An adjustable gym seat hangs on its post by leverage: the sitter's weight presses a crossbar against the post's front. The bar spans two steel cheeks that stand 80 mm apart, and it bears on a flat plastic strip, 60 mm wide and centred between them. With a 150 kg user in the middle of the seat it presses with 5 kN, and the strip should see no more than 10 MPa. When the seat is tipped for adjustment, the bar swings clear of the strip. 300 bars are needed a year.

To stay below 10 MPa over a 60 mm strip, the bar needs a flat of at least 8.3 mm; a round bar would press on a line and dig in. I choose 16 mm square bar with 2 mm corner radii. Its 12 mm flat gives 5000 / (60 × 12) = 7 MPa, and the rounded corners don't cut the plastic when the seat rocks.

Bending confirms the size. Taken as simply held at the cheeks, the bar sees 62.5 Nm, which is 92 MPa at 16 mm square. A 12 mm bar would reach 217 MPa, close to the 235 MPa yield of S235.

It is sawn square to 80 mm, so it also sets the distance between the cheeks while they are welded. It is powder coated with the seat frame.

The model, in FreeCAD:

```python
"""Seat bar."""

import FreeCAD as App
import Part
from FreeCAD import Vector

BAR = 16
BAR_R = 2
CHEEK_GAP = 80

bar = Part.makeBox(BAR, BAR, CHEEK_GAP, Vector(-BAR / 2, -BAR / 2, 0))
upright = [
    e for e in bar.Edges
    if abs(e.Vertexes[0].Z - e.Vertexes[1].Z) > CHEEK_GAP / 2
]
result = bar.makeFillet(BAR_R, upright)

Part.show(result)
```
